- One of three legs that hold the draft hood above a water heater's top cover. The hood is put on by hand, without tools, at installation.
- Datum: the cover's upper face, and the leg's outer face at 79 mm from the heater's axis.
- Hood: 0.6 mm steel. Its underside is 33.4 mm above the cover at the datum face and rises inward at 28 degrees.
- Cover: 0.8 mm steel, with a slot 8 mm long and 2.5 mm wide. Along the rim it runs from 0.5 mm on one side of the leg's final centre line to 7.5 mm on the other; radially, from 0.2 mm outside the datum face inward.
- The hood may be turned a few degrees after it drops in. Under the cover there is only soft felt.
- Load: 20 N down, from hood and vent pipe, and knocks from the side.
- Warm, damp flue air.
- 300,000 a year.

Tool-free fitting suggests a leg that snaps in and then locks with a short turn. It is a strip of 1 mm DC01 steel, 14 mm wide, pressed to shape, spot welded to the hood and zinc plated with it.

At the top, a 14 mm tab bends inward at the hood's 28 degrees and gives the weld a flat seat. A pressed rib, 1.2 mm high, stiffens the upright against side knocks.

At the foot the strip narrows to a 7 mm toe, and the shoulders stop it on the cover. The toe has a sprung knee that bulges outward and snaps under the slot's edge; its tip leans back in to find the slot. A notch in one side, 3.5 mm deep and 1 mm high, then slides over the slot's end when the hood is turned by 3.5 mm, about 2.5 degrees. The 0.8 mm cover fits the notch, and the leg can't lift.

After the turn about 6.5 mm of its width bears on the cover: 20 / 6.5 = 3 MPa.

The model, in CadQuery:

```python
"""Hood leg."""

from math import cos, radians, sin, tan
import cadquery as cq

RIM_T = 0.8
HOOD_T = 0.6
HOOD_R = 81
HOOD_Z = 33
HOOD_SLOPE = 28
HOOD_LEG_R = 79
STRUT_W, STRUT_T, STRUT_TAB, STRUT_BEND, STRUT_TOE, STRUT_RIB = 14, 1, 14, 3, 7, (2.5, 1.2)
TOE_LINE, TOE_BENDS = [(0.3, -6.4), (-1.3, -3), (0, -1.4)], [2.2, 1.2]  # a knee that snaps 0.7 under the cover
TOE_NOTCH = (3.5, RIM_T + 0.2)  # a short turn of the hood then hooks it over the slot's end


def sheet(points, t, bends, width):
    """A bent sheet: one face follows the points, the metal lies to their right."""
    points = [cq.Vector(*point) for point in points]
    runs = [(b - a).normalized() for a, b in zip(points, points[1:])]
    sides = [run.cross(cq.Vector(0, 0, 1)) for run in runs]
    back, corners = [points[0] + sides[0] * t], []
    for i, r in enumerate(bends):
        point, a, b = points[i + 1], sides[i], sides[i + 1]
        inner = point + (a + b) * (t / (1 + a.dot(b)))
        turn = 1 if runs[i].cross(runs[i + 1]).z > 0 else -1
        back.append(inner)
        corners += [(point, r), (inner, r + turn * t)]
    back.append(points[-1] + sides[-1] * t)

    body = cq.Workplane("YZ").polyline(points + back[::-1]).close().extrude(width / 2, both=True)
    for corner, r in corners:
        body = body.edges(cq.selectors.NearestToPointSelector((0, corner.x, corner.y))).fillet(r)
    return body


def rib(r, y, length, z):
    """An upright round-ended bar about (0, y), kept up to the sheet's back face."""
    half = length / 2
    return (
        cq.Workplane("XZ", origin=(0, y, z))
        .moveTo(0, -half - r)
        .threePointArc((r * cos(radians(45)), -half - r * sin(radians(45))), (r, -half))
        .lineTo(r, half)
        .threePointArc((r * cos(radians(45)), half + r * sin(radians(45))), (0, half + r))
        .close()
        .revolve(360, (0, 0), (0, 1))
        .cut(cq.Workplane().box(20, 20, 100, centered=(True, False, True)).translate((0, STRUT_T, 0)))
    )


def strut_shell(width):
    """A hood leg's form: upright on y = 0 with a rib, a sprung toe, and a tab that lies under the hood."""
    slope, (rib_r, rib_h) = radians(HOOD_SLOPE), STRUT_RIB
    top = HOOD_Z + (HOOD_R - HOOD_LEG_R) * tan(slope) - HOOD_T / cos(slope) - 0.15
    line = [*TOE_LINE, (0, top), (STRUT_TAB * cos(slope), top + STRUT_TAB * sin(slope))]
    rib_y = rib_r + STRUT_T - rib_h
    return (
        sheet(line, STRUT_T, [*TOE_BENDS, STRUT_BEND], width)
        .union(rib(rib_r + STRUT_T, rib_y, top - 12, top / 2))
        .cut(rib(rib_r, rib_y, top - 12, top / 2))
    )


p = strut_shell(STRUT_W)
for side in (-1, 1):  # shoulders
    p = p.cut(
        cq.Workplane()
        .box(STRUT_W, 10, 10, centered=(True, True, False))
        .translate((side * (STRUT_W + STRUT_TOE) / 2, 0, 0.05 - 10))
    )
p = p.cut(
    cq.Workplane()
    .box(2 * TOE_NOTCH[0], 10, TOE_NOTCH[1] + 0.05, centered=(True, True, False))
    .translate((-STRUT_TOE / 2, 0, -TOE_NOTCH[1]))
)

result = p
```
